- Upright side wall of a 22 kg unmanned helicopter's frame, one on each side; 100 a year.
- Datum: mast axis x = 0, x aft; ground z = 0.
- M3 joints (x, z): upper deck (−84, −42, 30, 82; 349); lower deck (0, 293); boom clamps (126 and 224; 319 and 329); cross bars (−219 and −124; 286); battery rail (−85, −3, 79; 151).
- M4 joints: leg posts (−115, 151), (−90, 293), (109, 151), (84, 293), with threaded members behind the wall; shell post (212, 320).
- Both flanks: light (−43 and 23; 191); electronic box (126 and 178; 254 and 290).
- Right flank only: socket (−162 and −118; 324), its 22 mm body passing through at x −140.
- Stick-on cable clips with 16 mm square pads, centred on: right flank (−60 and 55; 250); left flank (−118, −50, 50 and 85; 337).
- A gear of 94 mm radius, z 303 to 323, turns through the wall, whose inner face is 70 mm from the mast.
- The corner of a servo bracket overhangs each wall's top edge at x −6 to 5, with its underside at z 352.
- Hard landing: 740 N up from each of two legs.

Nearly everything in the frame meets this wall, and all of it in one plane. A flat plate does the job: 2 mm 6061-T6, laser-cut, with every hole and window made in one setup and no bends.

I cut the right flank's socket holes in both walls. One part then serves both sides, and the spare holes cost nothing.

The gear's rim crosses the inner face 63 mm each side of the mast. The window runs to ±70 mm and from z 300 to 328, which leaves at least 3 mm all round.

Each leg post has two M4 screws. Sharing 740 N, each presses its hole with 370 / (4 × 2) = 46 MPa, well within the alloy. The screws continue into the members behind, so those take the leg's tipping moment and the thin plate doesn't bend.

Between the loaded points I cut triangular windows. They leave diagonal struts under the lower deck. Clearance holes are 3.4 and 4.5 mm.

The two windows that start at z 204 are cut off at z 240, which puts solid plate behind the right flank's two cable clips; their pads start at z 242. Run up to a point at z 282, these windows would miss the clips' need: the centres of the pads would lie 6 and 7 mm inside the openings, the pads couldn't hold, and loose leads could rise into the gear 50 mm above.

The model, in build123d:

```python
"""Side frame, drawn flat: x aft from the mast axis, y the height above ground (z in the brief), z through the thickness."""

import math
from build123d import *

FLANK_POST = (212, 320)
LIGHT_AT = (-10, 191)
LIGHT_SCREWS = 33
ARMING_AT, ARMING_SCREWS = (-140, 324), 22  # right side
PLATE = 2
FLOOR_Z, BEAM = 145, 12
LOW_DECK_Z, LOW_DECK_T, TOP_DECK_Z, TOP_DECK_T = 288, 10, 346, 6
DECK_TOP = TOP_DECK_Z + TOP_DECK_T
TOP_DECK_SCREWS = (-84, -42, 30, 82)
CROSS_BAR_X = (-219, -124)
CROSS_BAR_Z = 286
SIDE_UNIT_AT, SIDE_UNIT_SCREWS = (152, 272), (26, 18)  # radio on the right, backup battery on the left
RAIL_SCREWS = (-85, -3, 79)
GEAR_X, LEG_X, LEG_Z, SPLAY = -3, 103, 200, 10
GEAR_Z = 303
GEAR_FACE = 20
BOOM_Z = 335
SADDLE_X = (126, 224)
SADDLE_SCREWS = (-16, -6)
BOTH = (1, -1)
CLEAR = {2: 2.4, 2.5: 2.9, 3: 3.4, 4: 4.5, 5: 5.5, 6: 6.6}


def sin(degrees):
    return math.sin(math.radians(degrees))


def tan(degrees):
    return math.tan(math.radians(degrees))


def corners(a, b):
    return [(i * a, j * b) for i in BOTH for j in BOTH]


def outline(points):
    """A face through corners (x, y) or (x, y, radius)."""
    spots, ends, edges = [Vector(p[0], p[1]) for p in points], [], []
    for i, p in enumerate(points):
        here, r = spots[i], p[2] if len(p) > 2 else 0
        back, on = (spots[i - 1] - here).normalized(), (spots[(i + 1) % len(spots)] - here).normalized()
        half = back.get_angle(on) / 2
        ends.append((here + back * (r / tan(half)), here + (back + on).normalized() * (r / sin(half) - r), here + on * (r / tan(half))) if r else (here,))
    for before, corner in zip([ends[-1], *ends], ends):
        if (corner[0] - before[-1]).length > 1e-6:
            edges.append(Edge.make_line(before[-1], corner[0]))
        if len(corner) > 1:
            edges.append(Edge.make_three_point_arc(*corner))
    face = Face(Wire(edges))
    return face if face.normal_at().Z > 0 else -face


def window(x0, x1, y0, y1, r=0):
    return outline([(x0, y0, r), (x1, y0, r), (x1, y1, r), (x0, y1, r)])


def disc(r, x=0, y=0):
    return Pos(x, y) * Face(Wire.make_circle(r))


def prism(face, low, high, plane=Plane.XY, mode=Mode.ADD):
    extrude(plane.offset(low) * face, high - low, dir=plane.z_dir, mode=mode)


def plate(face, thickness, holes=(), windows=()):
    """A flat piece with round holes (d, x, y) and windows."""
    prism(face.cut(*windows, *(disc(d / 2, x, y) for d, x, y in holes)).face() if holes or windows else face, 0, thickness)


def leg_line(end, z):
    """x on the line of a front (-1) or rear (1) leg post at height z."""
    return GEAR_X + end * (LEG_X + (LEG_Z - z) * tan(SPLAY))


FLOOR_SCREW_Z, LOW_SCREW_Z = FLOOR_Z + BEAM / 2, LOW_DECK_Z + LOW_DECK_T / 2
FRAME_SCREWS = {
    "Deck screw": [(x, TOP_DECK_Z + TOP_DECK_T / 2) for x in TOP_DECK_SCREWS] + [(0, LOW_SCREW_Z)],
    "Saddle screw": [(x, BOOM_Z + z) for x in SADDLE_X for z in SADDLE_SCREWS],
    "Cross bar screw": [(x, CROSS_BAR_Z) for x in CROSS_BAR_X],
    "Rail screw": [(x, FLOOR_SCREW_Z) for x in RAIL_SCREWS],
}
POST_SCREWS = [(leg_line(end, z), z) for end in BOTH for z in (FLOOR_SCREW_Z, LOW_SCREW_Z)]
LIGHT_POSTS = [(LIGHT_AT[0] + end * LIGHT_SCREWS, LIGHT_AT[1]) for end in BOTH]
SIDE_UNIT_HOLES = [(SIDE_UNIT_AT[0] + x, SIDE_UNIT_AT[1] + z) for x, z in corners(*SIDE_UNIT_SCREWS)]
ARMING_HOLES = [(ARMING_AT[0] + end * ARMING_SCREWS, ARMING_AT[1]) for end in BOTH]

edge = [(-135, FLOOR_Z, 8), (122, FLOOR_Z, 6), (122, 215, 20), (188, 246, 10), (196, 296, 15), (234, 306, 6), (234, 338, 6), (110, 338, 10), (96, DECK_TOP + 2, 6), (22, DECK_TOP + 2, 4), (16, DECK_TOP - 1, 4), (-12, DECK_TOP - 1, 4), (-18, DECK_TOP + 2, 4), (-166, DECK_TOP + 2, 10), (-182, 296, 12), (-227, 296, 6), (-227, 268, 10)]
windows = [
    window(-70, 70, GEAR_Z - 3, GEAR_Z + GEAR_FACE + 5, 5),  # the main gear reaches through
    window(-106, -80, 304, 338, 8),
    outline([(-88, 204, 8), (-14, 204, 6), (-44, 240, 6), (-83, 240, 6)]),  # this and the next end below the right flank's cable clips
    outline([(8, 204, 6), (82, 204, 8), (77, 240, 6), (38, 240, 6)]),
    outline([(-3, 208, 6), (58, 282, 6), (-64, 282, 6)]),
    window(-90, 84, 163, 180, 6),
    outline([(-126, 175, 5), (-110, 274, 8), (-206, 274, 5)]),
]
small = [*(p for spots in FRAME_SCREWS.values() for p in spots), *LIGHT_POSTS, *SIDE_UNIT_HOLES, *ARMING_HOLES]
with BuildPart() as part:
    plate(outline(edge), PLATE, [*((CLEAR[3], *p) for p in small), *((CLEAR[4], *p) for p in (*POST_SCREWS, FLANK_POST)), (24, *ARMING_AT), (28, *SIDE_UNIT_AT)], windows)

result = part.part
```
